Houses a wheel motor and joins it to a castor's top plate. Datum: axle, and the face toward the wheel; depth runs away from it (mm).

- Top plate: underside 42 above the axle, over depth 0 to 27. M5 screws 14 and 68 forward, 4 mm dowel 23 forward, all at depth 14.
- Two screws above it, 32.7 and 51.3 forward at depth 12, are driven from below through this part.
- Stator: 50 × 8, at depth 5 to 13; windings 46.6 across, 4 longer each way.
- Bearing: 16 × 5, at depth 18.5.
- Gearbox: 54 spigot, four M3 on a 60 circle.
- Brake behind: three M2 on 33. Encoder housing: two M3, 45 apart.
- Three 1.6 mm motor leads must stay buried until past the 56 radius tyre.
- Floor 56 below the axle. Wheel load 74 N, 20 outside the datum face, with a side force of 52 N at the floor.
- Grit and dust; 20 a year.

The motor's air gap depends on stator, bearing and gearbox sharing one axis. I mill the part from solid 6061 and bore all three seats from the wheel side in one set-up; a separate motor can would add a joint. Twenty a year suit milling.

The block is 27 mm thick. Behind the windings 8.5 mm of floor remains, for the bearing seat and the brake's threads. The outline ends 35 mm below the axle, so at least 3 mm of metal stays outside the gearbox threads and 21 mm of air above the floor.

Side force and wheel load tip the leg about its edge with 52 × 98 + 74 × 20 = 6,600 N mm. Across 14 mm that is about 235 N on each M5, little beside its preload.

Two 8 mm bores let a key reach the upper screws. A slot 7 wide and 5 deep leads the motor wires out past the tyre's radius, to be potted. The forward end is hollowed 20 mm deep from behind to save weight. It drains through its open back and the rear key bore, which cuts its low end; the 4 mm hole opens about 13 mm higher and adds little, so it should be left out.

The model, in FreeCAD:

```python
"""Leg. The axle is the z axis, x points down, and forward is -y. The face toward the wheel is z = -8, and depth runs from it toward -z. The leg is the wheel motor's housing."""

import math
import FreeCAD as App
import Part
from FreeCAD import Vector

LEAD_IN = 0.4  # chamfer on bores
PITCH = {2: 0.4, 3: 0.5, 4: 0.7, 5: 0.8, 6: 1}
DOWEL_L = 12
DOWEL_PRESS = 3.98
SEAT_PLAY = 0.02
SPINDLE_PCD = 44
SPINDLE_SCREWS = (155, 205, 295)
ACCESS_D = 8
WHEEL_D, TRAIL = 112, 42
AXLE_Z = WHEEL_D / 2
CROWN_Z = 98
LEG_U0, LEG_U1, LEG_FRONT, LEG_R, LEG_FLAT, LEG_CORNER = -35, -8, -36, 35, 14, 2
LEG_SCREW_U, LEG_SCREWS, LEG_DOWEL = -22, (-26, 28), 19
LEG_POCKET, LEG_POCKET_DEEP, LEG_POCKET_R = ((-24, -72), (-4, -72), (18, -33), (-24, -33)), 20, 4.5
DRAIN_D, DRAIN_U, DRAIN_AT = 4, -25, 14  # DRAIN_AT runs down the leg's sloping underside, from its nose
WIRE_WAY_ANGLE = 255
WIRE_WAY_W = 7
WIRE_WAY_DEEP = 5
WIRE_WAY_R = (20, 66)
STATOR_OD = 50
STATOR_U = -21
WINDING_ROOM = 47.6
SMALL_OD = 16
SMALL_W = 5
SMALL_SHOULDER = 13.5
SMALL_U = (-31.5, -7.5)
BRAKE_PCD = 33
ENCODER_PITCH = 45
GEARBOX_PCD = 60
GEARBOX_PILOT = 54
PILOT_L = 2
X = Vector(1, 0, 0)
Z = Vector(0, 0, 1)


def polar(r, angle):
    return r * math.cos(math.radians(angle)), r * math.sin(math.radians(angle))


def bolt_circle(pcd, count=4, start=45):
    return [polar(pcd / 2, start + 360 * k / count) for k in range(count)]


def level(points, z):
    return [(x, y, z) for x, y in points]


def run_out(d):
    """How far the core drill goes past a blind thread."""
    return 4 * PITCH[d]


def drill(shape, table):
    """Cuts a table of holes. Threads are plain, at the major diameter."""
    for kind, d, depth, way, points in table:
        for p in points:
            p = Vector(*p)
            shape = shape.cut(Part.makeCylinder(d / 2, depth, p, way))
            if kind == "blind tap":
                shape = shape.cut(Part.makeCylinder((d - PITCH[d]) / 2, depth + run_out(d), p, way))
            if kind == "blind ream":
                shape = shape.cut(Part.makeCylinder(1.9, depth + 1, p, way))
    return shape


def disc(d, z0, z1):
    return Part.makeCylinder(d / 2, z1 - z0, Vector(0, 0, z0))


def lead_in(d, z):
    """The chamfer at the mouth of a bore that runs down from z."""
    return Part.makeCone(d / 2 + LEAD_IN, d / 2 - LEAD_IN, 2 * LEAD_IN, Vector(0, 0, z), -Z)


def outline_of(points, radii, z):
    """A polygon's face at height z, with a radius for each corner."""
    corners = [Vector(*p) for p in level(points, z)]
    bends = []
    for k, (p, r) in enumerate(zip(corners, radii)):
        back = (corners[k - 1] - p).normalize()
        ahead = (corners[(k + 1) % len(corners)] - p).normalize()
        half = back.getAngle(ahead) / 2
        reach = r / math.tan(half)
        middle = p + (back + ahead).normalize() * (r / math.sin(half) - r)
        bends.append((p + back * reach, middle, p + ahead * reach))
    edges = []
    for k, (start, middle, end) in enumerate(bends):
        edges.append(Part.LineSegment(bends[k - 1][2], start).toShape())
        if radii[k]:
            edges.append(Part.Arc(start, middle, end).toShape())
    return Part.Face(Part.Wire(edges))


def slot_outline(start, end, width, z):
    start, end = Vector(*start, z), Vector(*end, z)
    along = (end - start).normalize() * (width / 2)
    side = Z.cross(along)
    return Part.Face(Part.Wire([
        Part.LineSegment(start - side, end - side).toShape(),
        Part.Arc(end - side, end + along, end + side).toShape(),
        Part.LineSegment(end + side, start + side).toShape(),
        Part.Arc(start + side, start - along, start - side).toShape(),
    ]))


SPINDLE_BOLTS = [polar(SPINDLE_PCD / 2, a) for a in SPINDLE_SCREWS]
LEG_BOLTS = [(LEG_SCREW_U, v) for v in LEG_SCREWS]
SMALL_SEAT = SMALL_OD + SEAT_PLAY
LEG_TOP, LEG_NOSE = AXLE_Z - CROWN_Z, LEG_FRONT - TRAIL
LEG_CORNERS = [(LEG_TOP, LEG_NOSE), (-1, LEG_NOSE), (LEG_R, -LEG_FLAT), (LEG_R, LEG_FLAT), (LEG_FLAT, LEG_R), (-18, LEG_R), (LEG_TOP, 6)]
LEG_BORES = [(GEARBOX_PILOT, LEG_U1 - PILOT_L), (STATOR_OD + 0.05, STATOR_U), (WINDING_ROOM, SMALL_U[0] + SMALL_W), (SMALL_SEAT, SMALL_U[0]), (SMALL_SHOULDER, LEG_U0)]
ENCODER_SCREWS, BRAKE_SCREWS = [(0, -ENCODER_PITCH / 2), (0, ENCODER_PITCH / 2)], bolt_circle(BRAKE_PCD, 3, 0)
LEG_SLOPE = (Vector(*LEG_CORNERS[2]) - Vector(*LEG_CORNERS[1])).normalize()
# kind (drill, tap, blind tap, blind ream), d, depth, way, points
LEG_HOLES = [("blind tap", 3, 11, -Z, level(bolt_circle(GEARBOX_PCD), LEG_U1)),
             ("blind tap", 3, 5.5, Z, level(ENCODER_SCREWS, LEG_U0)),
             ("tap", 2, SMALL_U[0] + SMALL_W - LEG_U0, Z, level(BRAKE_SCREWS, LEG_U0)),
             ("drill", DRAIN_D, 7, Z.cross(LEG_SLOPE), [tuple(Vector(*LEG_CORNERS[1], DRAIN_U) + LEG_SLOPE * DRAIN_AT)]),
             ("drill", ACCESS_D, 70, X, [(LEG_TOP, v - TRAIL, u) for u, v in SPINDLE_BOLTS if u < LEG_U1]),
             ("blind tap", 5, 11, X, [(LEG_TOP, v - TRAIL, u) for u, v in LEG_BOLTS]),
             ("blind ream", DOWEL_PRESS, DOWEL_L / 2 + 1, X, [(LEG_TOP, LEG_DOWEL - TRAIL, LEG_SCREW_U)])]


def leg_outline():
    return outline_of(LEG_CORNERS, [0, LEG_CORNER, 20, 20, 20, 20, 0], LEG_U0)


def wire_way():
    return slot_outline(*[polar(r, WIRE_WAY_ANGLE) for r in WIRE_WAY_R], WIRE_WAY_W, LEG_U1)


leg = leg_outline().extrude(Z * (LEG_U1 - LEG_U0))
for d, floor in LEG_BORES:
    leg = leg.cut(disc(d, floor, LEG_U1))
leg = leg.cut(lead_in(GEARBOX_PILOT, LEG_U1))
leg = leg.cut(lead_in(STATOR_OD + 0.05, LEG_U1 - PILOT_L))
leg = leg.cut(lead_in(SMALL_SEAT, SMALL_U[0] + SMALL_W))
leg = leg.cut(wire_way().extrude(-Z * WIRE_WAY_DEEP))
leg = leg.cut(outline_of(LEG_POCKET, [LEG_POCKET_R] * 4, LEG_U0).extrude(Z * LEG_POCKET_DEEP))
leg = drill(leg, LEG_HOLES)

result = leg.removeSplitter()
Part.show(result)
```
